A hanging balance is held up by this piece: it joins the snap hook above the case to the measuring spring inside. Take the spring's axis, where it meets the inner face of the case's top wall, as datum.

- The wall is 0.8 mm thick and must rest on this part, which comes up through a hole in it, 16.8 mm from front to back and 2.8 mm wide, centred on the axis. The part must not drop back into the case when the balance lies down.
- Above the wall, a snap hook end of 7 by 5.6 mm section passes through and swings.
- The spring's end turn, of 3 mm wire, lies flat with its centre 4 mm below the wall. It bears 6.8 mm in front of the axis and 5.6 mm behind. Its cut end dips into the coil at the rear and must be caught, so that the spring can't unscrew.
- Inside, the case's back is 12.5 mm behind the axis, with a 3.2 mm corner radius.
- Total pull 735 N without lasting bend, of which the spring brings about 503 N and the wall the rest.
- Damp barns; 50,000 a year.

Everything here lies in one plane, so a flat blank does the job: 2.5 mm S355, pierced, blanked, tumbled and zinc plated. It is strong enough at this size and still soft enough to stake.

The lower end is a T. Its two arms, 2.5 mm high, carry the end turn on both sides of the axis, so the pull stays central. The arms reach 1.3 mm past where the wire bears, and the cut end snaps behind the rear one. The front notch is 3.4 mm high for 3 mm wire, so the spring can lift only 0.4 mm.

Two shoulders, 21.8 mm from end to end, carry the case's wall; the rear one is rounded to follow the case's corner. Above the wall, two nibs are staked down onto it.

The 11 mm hole lets the snap hook swing. Beside it, at the staking dents, about 2.4 mm of steel is left on each side: 735 / (2 × 2.38 × 2.5) is about 62 MPa on average. The hole's edge sees several times that, against a yield of 355, so a proof pull has to confirm it.

The model, in FreeCAD:

```python
"""Lug. The brief's datum lies at x = 0, y = 15, z = 80.2; y runs to the rear and z up."""

import FreeCAD as App
import Part
from FreeCAD import Vector
from math import radians, sin, tan

scale_l = 94
wire_d, coil_r, coil_turns, coil_pitch = 3, 10, 17.5, 3.05  # the turns stand just apart, so there is no initial tension
lead_r, cone_r, turn_r = 9.8, 8.2, 6.2  # each end cones in by three half turns, bent tighter only as the load's lever shortens
cone_climb = 30  # degrees of the second that keep the pitch; from there on the end turn lies flat
tail_roll = 60
coil_play = 1
root_seat = coil_r - 2 * (lead_r - cone_r)  # the two arms pull on the end turn this far from the axis
tail_seat = 2 * turn_r - root_seat
cone_h = (180 + cone_climb) / 360 * coil_pitch
pointer_y, pointer_t, pointer_r = -0.5, 1, 1
leg_back = pointer_y + 2 * pointer_r + pointer_t
case_t, case_top, case_bottom, end_r = 0.8, 81, -82, 4
case_r = coil_r + wire_d / 2 + coil_play + case_t
axis_y = leg_back + coil_play + wire_d / 2 + coil_r
lug_t = 2.5
strip_r = 0.6
stop_h = 2.1
arm_h, arm_r, arm_cover, notch_h, notch_play = 2.5, 1.7, 1.3, 3.4, 0.5  # the lower end is a T, which is tilted into the spring's cone and turned home
overtravel = 2.5
lug_eye_z, lug_eye_d, lug_hole, lug_crown, nib = 85.5, 16.5, 11, 1, 1
front_shoulder, back_shoulder, shoulder_h = 11.2, 10.6, 1.6
stroke = scale_l + overtravel
stop_z = case_bottom + case_t + stroke
lower_turn = stop_z + stop_h + notch_h - wire_d / 2
upper_turn = lower_turn + coil_turns * coil_pitch + 2 * cone_h


def tee(z, up, t, tail_z):
    """Corners (y, z, radius) of a T, t thick, that hangs in the end turn at z and points up (1) or down (-1); the tail's notch reaches to tail_z."""
    inset, seat_z, top_z = wire_d / 2 + notch_play, z + up * wire_d / 2, z + up * (wire_d / 2 + arm_h)
    dip_z = seat_z + up * t ** 2 / (8 * turn_r) * sin(radians(tail_roll))  # the tail bears on the rim of its arm
    root, root_end = axis_y + up * (root_seat - inset), axis_y + up * (root_seat + arm_cover)
    tail, tail_end = axis_y - up * (tail_seat - inset), axis_y - up * (tail_seat + arm_cover)
    return [(root, seat_z - up * notch_h, wire_d / 2), (root, seat_z, wire_d / 2), (root_end, seat_z, strip_r), (root_end, top_z, arm_r),
            (tail_end, top_z, arm_r), (tail_end, dip_z, strip_r), (tail, dip_z, wire_d / 2), (tail, tail_z, wire_d / 2)]


def polygon(corners):
    """Closed wire through the corners (y, z)."""
    points = [Vector(0, y, z) for y, z in corners]
    return Part.makePolygon(points + points[:1])


def plate(wire):
    """Plate of the lug's thickness, centred on x = 0."""
    return Part.Face(wire).translated(Vector(-lug_t / 2, 0, 0)).extrude(Vector(lug_t, 0, 0))


def cross_edges(shape):
    """Edges that run through the thickness."""
    return [edge for edge in shape.Edges if abs(edge.CenterOfMass.x) < 1e-6]


wall_z, bend_r = case_top - case_t, end_r - case_t
front, back, flat_end = axis_y - front_shoulder, axis_y + back_shoulder, axis_y + case_r - end_r
foot = tee(upper_turn, -1, lug_t, wall_z - shoulder_h)

# the housing's top wall lies on both shoulders
lug = plate(polygon(
    [(front, wall_z), (front, foot[0][1]), *[corner[:2] for corner in foot], (back, foot[-1][1]), (back, wall_z)]
))
housing = Part.makeBox(2 * lug_t, 2 * (flat_end + bend_r), case_r, Vector(-lug_t, -flat_end - bend_r, wall_z - case_r))
housing = housing.makeFillet(bend_r, cross_edges(housing))
lug = lug.common(housing)  # the back one follows its corner
for y, z, radius in foot:
    corner = Vector(0, y, z)
    edge = min(cross_edges(lug), key=lambda e: e.CenterOfMass.distanceToPoint(corner))
    lug = lug.makeFillet(radius, [edge])
ends = [e for e in cross_edges(lug) if min(abs(e.CenterOfMass.y - front), abs(e.CenterOfMass.y - back)) < 1e-4]
lug = lug.makeFillet(strip_r, ends)

eye_r, crown_z = lug_eye_d / 2, lug_eye_z + lug_crown
crown_front, crown_back = Vector(0, axis_y - eye_r, crown_z), Vector(0, axis_y + eye_r, crown_z)
crown = Part.Arc(crown_front, Vector(0, axis_y, crown_z + eye_r), crown_back).toShape()
sides = Part.makePolygon([
    crown_back,
    Vector(0, axis_y + eye_r, wall_z),
    Vector(0, axis_y - eye_r, wall_z),
    crown_front,
])
eye = plate(Part.Wire([crown, *sides.Edges]))

# two nibs, staked down onto that wall
nib_foot = eye_r + nib
nib_top = nib_foot - 2 * nib / tan(radians(60))
nibs = plate(polygon([
    (axis_y - nib_foot, case_top),
    (axis_y + nib_foot, case_top),
    (axis_y + nib_top, case_top + 2 * nib),
    (axis_y - nib_top, case_top + 2 * nib),
]))

# the dents that the punch leaves
dents = [
    Part.makeCylinder(0.75 * nib, 2 * lug_t, Vector(-lug_t, axis_y + side * eye_r, case_top + 2.5 * nib), Vector(1, 0, 0))
    for side in (1, -1)
]
hole = Part.makeCylinder(lug_hole / 2, 2 * lug_t, Vector(-lug_t, axis_y, lug_eye_z), Vector(1, 0, 0))

result = lug.multiFuse([eye, nibs]).removeSplitter().cut([*dents, hole])
Part.show(result)
```
